Between a robot's tool flange and a force sensor sits this adapter; the flange is ISO 9409-1-50-7-M6, with a 31.5 mm centring bore, M6 threads 10 mm deep on a 50 mm circle and a 6 mm pin on it that stands out 6 mm. On its far side comes a spacer, 72 mm across with a spigot of 32 mm and 2 mm long, and through it four M4 screws on a 63 mm circle, 22.5 degrees from the pin, that reach 8 mm further; at the pin's angle a connector block, 25 mm along the axis and 27 mm wide, is held by two M2.5 screws 16 mm apart and centred 16.5 mm above the flange. It carries 14 kg, or a hand's 80 N at 195 mm from the flange, may be 30 mm high and 80 mm across, and 100 are needed a year.

Two bolt patterns, 50 and 63 mm, have to meet without their screws colliding. Turned 6061-T6, 76 mm across and 23 mm high, gives both enough depth, and anodising protects it.

A 31.45 mm spigot, 4 mm long, centres it in the flange, and a reamed 6 mm hole takes the pin. Four M6 screws sit at 45 degrees to the pin. Their heads are sunk 11 mm deep, below the spacer, and 12 mm of metal remains under them. An M6 × 20 then has 8 mm of thread in the flange. The M4 threads are 9.5 mm deep for the sensor's 8 mm of screw. A recess of 32 mm centres the spacer.

The connector block is 25 mm long and so reaches past the top, beside the spacer. Its flat is milled 36.5 mm from the axis, which clears the spacer by 0.5 mm.

The 80 N hand load makes only 16 N m here, so the screws' room sets the height. Four spare M4 threads are in the side.

CAD program (FreeCAD, mm):

```python
"""Tool adapter."""

import FreeCAD as App
import Part
from FreeCAD import Vector

FIT = 0.05
LEAD_IN = 0.5
FLANGE_PILOT = 31.5
FLANGE_CIRCLE = 50
FLANGE_PIN = 6
FLANGE_WAY = 22
TOOL_D = 76
ADAPTER_H = 23
ADAPTER_FLAT = 36.5
SENSOR_CIRCLE = 63
SENSOR_PILOT = 40
ADAPTER_SPARE_Z, ADAPTER_SCREWS, ADAPTER_PORTS = 7.5, (90, 270), (145, 215)  # spare threads in its side: two closed by flush screws, two open
BLOCK_Z = 16.5
BLOCK_SCREWS = 16
PITCH = {2.5: 0.45, 3: 0.5, 4: 0.7, 5: 0.8, 6: 1, 10: 1.5}
CLEARANCE = {2.5: 2.9, 3: 3.4, 4: 4.5, 5: 5.5, 6: 6.6, 10: 11}
SUNK_HEAD = 2.24


def pos(x, y=0, z=0):
    return App.Placement(Vector(x, y, z), App.Rotation())


def rot(axis, angle):
    return App.Placement(Vector(0, 0, 0), App.Rotation(axis, angle))


TO_MINUS_Z = rot(Vector(1, 0, 0), 180)


def around(circle, angles, z=0):
    """Places on a bolt circle."""
    return [rot(Vector(0, 0, 1), a) * pos(circle / 2, 0, z) for a in angles]


def even(count, start=0):
    return [start + 360 * k / count for k in range(count)]


def radial(r, angles, z):
    """Places on a cylinder, z pointing outward."""
    return [p * rot(Vector(0, 1, 0), 90) for p in around(2 * r, angles, z)]


def turned(profile):
    """A solid of revolution about z from (radius, z) points."""
    points = [Vector(r, 0, z) for r, z in profile]
    face = Part.Face(Part.makePolygon(points + points[:1]))
    solid = face.revolve(Vector(0, 0, 0), Vector(0, 0, 1), 360)
    if solid.Volume < 0:
        solid.reverse()
    return solid


def drills(places, d, depth, tap=False, head=None, sink=0, over=0):
    """The solids that a pattern of like holes takes away. Each enters at its place and runs along -z; `over` clears what stands in front of it.

    head: diameter and depth of a counterbore; sink: diameter of a 90 degree countersink.
    """
    r = d / 2
    mouth = head[0] / 2 if head else sink / 2 + over if sink else r
    profile = [(0, over), (mouth, over)]
    if head:
        profile += [(mouth, -head[1]), (r, -head[1])]
    elif sink:
        profile.append((r, r - sink / 2))
    profile.append((r, -depth))
    drilled = depth
    if tap:
        core = round(d - PITCH[d], 2)
        drilled = depth + 3 * PITCH[d]
        profile += [(core / 2, -depth), (core / 2, -drilled)]
    tool = turned(profile + [(0, -drilled)])
    return [tool.transformed(p.toMatrix()) for p in places]


ADAPTER_ANGLES = even(4, 45)
SENSOR_ANGLES = even(4, 22.5)
BLOCK_PLACE = radial(ADAPTER_FLAT, [0], BLOCK_Z)[0]
BLOCK_SCREW_PLACES = [pos(0, side * BLOCK_SCREWS / 2) for side in (-1, 1)]


def adapter_profile():
    """Outside and inside, each from the flange side; z = 0 lies on the flange."""
    r, pilot = TOOL_D / 2, (FLANGE_PILOT - FIT) / 2
    bore = SENSOR_PILOT / 2 - 4
    outside = [(pilot - LEAD_IN, -4), (pilot, LEAD_IN - 4), (pilot, 0), (r - 1, 0), (r, 1), (r, ADAPTER_H - LEAD_IN), (r - LEAD_IN, ADAPTER_H)]
    inside = [(FLANGE_WAY / 2, -4), (FLANGE_WAY / 2, ADAPTER_H - 3), (bore, ADAPTER_H - 3), (bore, ADAPTER_H - LEAD_IN), (bore + LEAD_IN, ADAPTER_H)]
    return outside, inside


def adapter_holes():
    return (drills(around(FLANGE_CIRCLE, ADAPTER_ANGLES, ADAPTER_H), CLEARANCE[6], ADAPTER_H, head=(11, ADAPTER_H - 12))
            + drills(around(SENSOR_CIRCLE, SENSOR_ANGLES, ADAPTER_H), 4, 9.5, tap=True)
            + drills([p * TO_MINUS_Z for p in around(FLANGE_CIRCLE, [0])], FLANGE_PIN, 7)
            + drills([BLOCK_PLACE * p for p in BLOCK_SCREW_PLACES], 2.5, 5, tap=True))


def adapter_spares():
    return (drills(radial(TOOL_D / 2 - 0.3, ADAPTER_SCREWS, ADAPTER_SPARE_Z), 4, 9, tap=True, sink=SUNK_HEAD * 4, over=1)
            + drills(radial(TOOL_D / 2, ADAPTER_PORTS, ADAPTER_SPARE_Z), 4, 6, tap=True, over=1))


outside, inside = adapter_profile()
adapter = turned(outside + inside[::-1])
adapter = adapter.cut(Part.makeBox(10, 2 * TOOL_D, 2 * ADAPTER_H, Vector(ADAPTER_FLAT, -TOOL_D, -10)))
adapter = adapter.cut(adapter_holes() + adapter_spares())

result = adapter.removeSplitter()
Part.show(result)
```
